- Front block of a server disk tray. It holds a swinging lever and a sliding latch, and lets air through.
- Datum: centreline x, front face y, mid-height z, in mm.
- Bay mouth: 76.4 × 18.5.
- Behind: a 0.2 earthing sheet (the shield), then a steel wall at y 12.7. The sheet is 71.2 wide and folds forward to y 6.2, over the top and flush into the underside; left of x −29.8 the top runs on to y 4.2 and covers the hinge pin. Its four spring fingers, 6.2 wide at x ±9.2 and ±27.6, bend over the top edge and need 0.5 of room beneath them. 2.2 × 6.5 tapping screws come from behind at x −29 (head at y 13.9) and x 14 (13.3), z 0.
- Lever: face 1.5 thick, x −37 to 21, full height. Its 3 mm pin stands at x −33.7, y 6, with a 3.15 neck and a 3.8 × 0.6 head. A spring round the pin rests one leg on this part at x −28.4, y 7.3, z −4.2. The lever swings out 60°; its toes pass the left side, and their backs must then be stopped 1.8 right of the pin, 4.4 to 6 behind it, under 1 N m.
- Latch: pad x 18.6 to 25.1 (24.4 at z ±2.9), back at y 3.8, sliding 2.8 right; snap legs x 14.5 to 23.5, z ±4 to ±5.1. Its 3 mm spring lies at y 10.3, x 23 to 34.5.
- Other loads: 50 N forward at the pin's upper end; 50 N on the latch along its slide.
- Air: at least 250 mm². UL 94 V-0.
- 100,000 a year.

This piece takes the hinge and stop loads, so it is PBT with 30 % glass, V0. The mould parts at the rear face, with side cores for the two pin holes.

- **Shell:** 76 × 18 × 12.5 mm with a 1.8 mm roof and floor and a 3.5 mm right end (1.8 mm behind the web, beside the snap legs), hollow and open at the left for the toes.
- **Stop:** 1 N m at about 5.2 mm from the pin is 190 N. It lands on the end of a rear wall, which it loads lengthwise; gussets brace that wall on roof and floor.
- **Pin holes:** 3.13 mm at the top and 2.98 mm at the bottom. The 3 mm shank runs in freely, and neck and tip grip at the last.
- **Latch:** a 1.2 mm web has slots for the legs, and two ribs carry the pad. A step in the ribs ends the stroke.
- **Air:** 1.4 mm walls form two ducts beside the latch's housing.
- **Screws:** 4.6 mm bosses with 1.9 mm pilots, cored right through.

The model, in FreeCAD:

```python
"""Bezel."""

import FreeCAD as App
import Part
from FreeCAD import Vector
from math import radians, sqrt, tan

WIDTH = 76
HEIGHT = 18
MID = HEIGHT / 2  # half the height; z 0 lies at mid-height
DRAFT = 0.6
SLOPE = tan(radians(DRAFT))
SEAT_W = 70.2
SHEET = 0.6
WALL_X = SEAT_W / 2 + SHEET
CORNER_R = 0.5
DEPTH, WALL, RIB, DUCT_T = 12.5, 1.8, 1.2, 1.4
INNER = MID - WALL
RIM_Y = 1.8
WEB_Y = 7.3  # back of the latch recess
PIVOT = Vector(-33.7, 6, 0)
STOP_X, STOP_Y = 1.8, 4.4  # end and front of the wall that stops the open lever, from the pivot
GUSSET_X, GUSSET_Y = 3.6, 2.9
DUCT_WALLS = (-27.8, -8.1, 11.6)
MOUTH_L, MOUTH_R, MOUTH_H = 21.5, 34.5, 15.2
BOSS_D, PILOT_D = 4.6, 1.9
GUIDE_Z = 2.3  # ribs that guide the slider and, behind the web, its spring
MARK_X, MARK_Z, MARK_D = 36.1, (3, 0, -7.3), 1.5
NOTCH_Y, NOTCH_Z, REBATE, RELIEF = 11.4, 6.4, 0.6, 0.5  # room under the shield's bends and fingers
PLATE = 1.5
FRAME_Z = INNER - 0.25
FRAME_RIB = 1.3
CATCH_Y = 3.8
STROKE = 3
PAD_L = 20.4
PAD_R = 25.1
PAD_Y = 1.8
PAD_Z = 5.1
PAD_HOLLOW = 1
LEG_L = 14.5
LEG_R = 23.5
LEG_T = 1.1
BARB = 0.7
POST_R = 23
FOIL = 0.2
SHIELD_Y = 6.2
FINGER_X = [(i - 1.5) * 18.4 for i in range(4)]
FINGER_W = 6.2
SLIT = 0.3
FRONT_Y = DEPTH + FOIL  # the pan's front face
LUG_Y = FRONT_Y + SHEET
SCREWS = ((-29, LUG_Y + SHEET), (14, LUG_Y))
SCREW_L = 6.5
PIN_D = 3
PIN_HEAD_D = 3.8
PIN_Z = MID - 0.7
PIN_NECK_D = 3.15
PIN_GRIP = 0.02


def span(x0, x1, z0, z1, y, radius):
    """A rounded rectangle between its limits, across the tray at y."""
    m = radius * (1 - 1 / sqrt(2))

    def line(xa, za, xb, zb):
        return Part.LineSegment(Vector(xa, y, za), Vector(xb, y, zb)).toShape()

    def arc(xa, za, xm, zm, xb, zb):
        return Part.Arc(Vector(xa, y, za), Vector(xm, y, zm), Vector(xb, y, zb)).toShape()

    return Part.Wire([
        line(x0 + radius, z0, x1 - radius, z0),
        arc(x1 - radius, z0, x1 - m, z0 + m, x1, z0 + radius),
        line(x1, z0 + radius, x1, z1 - radius),
        arc(x1, z1 - radius, x1 - m, z1 - m, x1 - radius, z1),
        line(x1 - radius, z1, x0 + radius, z1),
        arc(x0 + radius, z1, x0 + m, z1 - m, x0, z1 - radius),
        line(x0, z1 - radius, x0, z0 + radius),
        arc(x0, z0 + radius, x0 + m, z0 + m, x0 + radius, z0),
    ])


def rounded_block(x0, x1, z0, z1, y0, y1, radius):
    """A block with rounded corners that narrows from y0 to y1."""
    d = SLOPE * abs(y1 - y0)
    return Part.makeLoft(
        [span(x0, x1, z0, z1, y0, radius), span(x0 + d, x1 - d, z0 + d, z1 - d, y1, radius - d)],
        True,
        True,
    )


def block(x0, x1, z0, z1, front, rear, slope=SLOPE):
    """A block between its limits at the rear, narrowing to the front."""
    d = slope * (rear - front)
    return Part.makeWedge(x0 + d, front, z0 + d, z0, x0, x1 - d, rear, z1 - d, z1, x1)


def prism(points, direction):
    """A closed outline, extruded."""
    return Part.Face(Part.makePolygon(points + points[:1])).extrude(direction)


def boss_front(head_y):
    """A screw's boss ends just beyond its tip."""
    return head_y - SCREW_L - 0.1


side, back = WIDTH / 2, WEB_Y + RIB
bezel = rounded_block(-side, side, -MID, MID, DEPTH, 0, 0.6)
front_face = min(bezel.Faces, key=lambda f: f.CenterOfMass.y)
bezel = bezel.makeFillet(0.4, front_face.Edges)

# seat of the lever, rounded about the pivot
seat_r = PIVOT.y - RIM_Y
z = -HEIGHT
seat_start = Vector(PIVOT.x, RIM_Y, z)
seat_mid = Vector(PIVOT.x - seat_r / sqrt(2), PIVOT.y - seat_r / sqrt(2), z)
seat_end = Vector(PIVOT.x - seat_r, PIVOT.y, z)
outline = Part.makePolygon([
    seat_end,
    Vector(-side - 1, PIVOT.y, z),
    Vector(-side - 1, -1, z),
    Vector(MOUTH_L, -1, z),
    Vector(MOUTH_L, RIM_Y, z),
    seat_start,
])
seat = Part.Wire(outline.Edges + [Part.Arc(seat_start, seat_mid, seat_end).toShape()])
bezel = bezel.cut(Part.Face(seat).extrude(Vector(0, 0, 2 * HEIGHT)))

# hollow, open at the left for the toes
bezel = bezel.cut(rounded_block(-side - 2, MOUTH_R, -INNER, INNER, 0, DEPTH, CORNER_R))
# mouth of the latch recess
bezel = bezel.cut(
    rounded_block(MOUTH_L - 1, MOUTH_R, -MOUTH_H / 2, MOUTH_H / 2, 0, RIM_Y, CORNER_R)
)

# rear wall of the hinge: the open lever's toes land on its end and load it lengthwise
bezel = bezel.fuse(
    block(PIVOT.x + STOP_X, DUCT_WALLS[0], -INNER - 0.5, INNER + 0.5, PIVOT.y + STOP_Y, DEPTH)
)
for s in (-1, 1):  # gussets brace it on roof and floor
    corner = Vector(DUCT_WALLS[0], PIVOT.y + STOP_Y, s * INNER - RIB)
    bezel = bezel.fuse(
        prism(
            [corner, corner + Vector(-GUSSET_X, 0, 0), corner + Vector(0, -GUSSET_Y, 0)],
            Vector(0, 0, 2 * RIB),
        )
    )

# walls of the two air ducts, and the latch's housing
for x0, x1 in (
    (DUCT_WALLS[0] - DUCT_T / 2, DUCT_WALLS[0] + DUCT_T / 2),
    (DUCT_WALLS[1] - DUCT_T / 2, DUCT_WALLS[1] + DUCT_T / 2),
    (DUCT_WALLS[2] - DUCT_T / 2, MOUTH_R + 1),
):
    bezel = bezel.fuse(block(x0, x1, -INNER - 0.5, INNER + 0.5, WEB_Y, DEPTH))
# the middle wall backs the lever's bars
half_t = DUCT_T / 2 - SLOPE * (DEPTH - WEB_Y)
half_h = FRAME_Z - FRAME_RIB - 0.3
bezel = bezel.fuse(
    block(DUCT_WALLS[1] - half_t, DUCT_WALLS[1] + half_t, -half_h, half_h, PLATE + 0.15, WEB_Y)
)

# the slider rides on these ribs, and their step ends its stroke
for start, front in ((PAD_L, CATCH_Y), (PAD_R - PAD_HOLLOW + STROKE + 0.05, PAD_Y + 0.6)):
    for z in (-GUIDE_Z, GUIDE_Z):
        bezel = bezel.fuse(block(start, MOUTH_R + 0.5, z - RIB / 2, z + RIB / 2, front, WEB_Y))

# rooms for the spring and the barbs
bezel = bezel.cut(
    block(SCREWS[1][0] + BOSS_D / 2, MOUTH_R, -GUIDE_Z + RIB / 2, GUIDE_Z - RIB / 2, back, DEPTH)
)
for s in (-1, 1):
    z0, z1 = sorted((s * (GUIDE_Z + RIB / 2), s * INNER))
    bezel = bezel.cut(
        rounded_block(DUCT_WALLS[-1] + DUCT_T / 2, side - WALL, z0, z1, DEPTH, back, CORNER_R)
    )
# slots for the slider's legs and post; at rest the legs meet their left ends
for s in (-1, 1):
    z0, z1 = sorted((s * (PAD_Z - LEG_T - BARB - 0.2), s * (PAD_Z + 0.2)))
    bezel = bezel.cut(block(LEG_L, LEG_R + STROKE + 0.3, z0, z1, WEB_Y, back, 0))
bezel = bezel.cut(
    block(PAD_L - 0.2, POST_R + STROKE + 0.4, -GUIDE_Z + RIB / 2, GUIDE_Z - RIB / 2, WEB_Y, back, 0)
)

for (x, head_y), start in zip(SCREWS, (DEPTH, WEB_Y)):  # screw bosses, cored right through
    length = start - boss_front(head_y)
    bezel = bezel.fuse(
        Part.makeCone(
            BOSS_D / 2, BOSS_D / 2 - SLOPE * length, length, Vector(x, start, 0), Vector(0, -1, 0)
        )
    )
    length = DEPTH - boss_front(head_y)
    bezel = bezel.cut(
        Part.makeCone(
            PILOT_D / 2, PILOT_D / 2 - SLOPE * length, length, Vector(x, DEPTH, 0), Vector(0, -1, 0)
        )
    )

for x in FINGER_X:  # room for the shield's fingers and bend
    half_w = FINGER_W / 2 + SLIT
    notch = [
        (DEPTH - 0.3, NOTCH_Z), (DEPTH, NOTCH_Z), (DEPTH, MID + 1), (SHIELD_Y, MID + 1),
        (SHIELD_Y, MID - RELIEF), (NOTCH_Y, MID - RELIEF - 0.1),
    ]
    bezel = bezel.cut(prism([Vector(x - half_w, y, z) for y, z in notch], Vector(2 * half_w, 0, 0)))
for z0, z1 in ((MID - REBATE, MID + 1), (-MID - 1, FOIL + REBATE - MID)):
    bezel = bezel.cut(block(-WALL_X, WALL_X, z0, z1, DEPTH - REBATE, DEPTH, 0))
# the shield's foot lies flush in the underside
foot = [(SHIELD_Y - 0.2, -MID), (DEPTH, -MID), (DEPTH, FOIL + 0.07 - MID), (SHIELD_Y - 0.2, FOIL - MID)]
bezel = bezel.cut(prism([Vector(-WALL_X, y, z) for y, z in foot], Vector(2 * WALL_X, 0, 0)))

# the pin runs in freely, and grips with neck and tip at the last
for diameter, bottom in (
    (PIN_HEAD_D + 0.2, PIN_Z),
    (PIN_NECK_D - PIN_GRIP, 0),
    (PIN_D - PIN_GRIP, -MID),
):
    bezel = bezel.cut(
        Part.makeCylinder(diameter / 2, MID - bottom, Vector(PIVOT.x, PIVOT.y, bottom))
    )

# blind marks; the tray has no light pipes
for z in MARK_Z:
    bezel = bezel.cut(Part.makeCylinder(MARK_D / 2, 0.3, Vector(MARK_X, 0, z), Vector(0, 1, 0)))

result = bezel.removeSplitter()
Part.show(result)
```
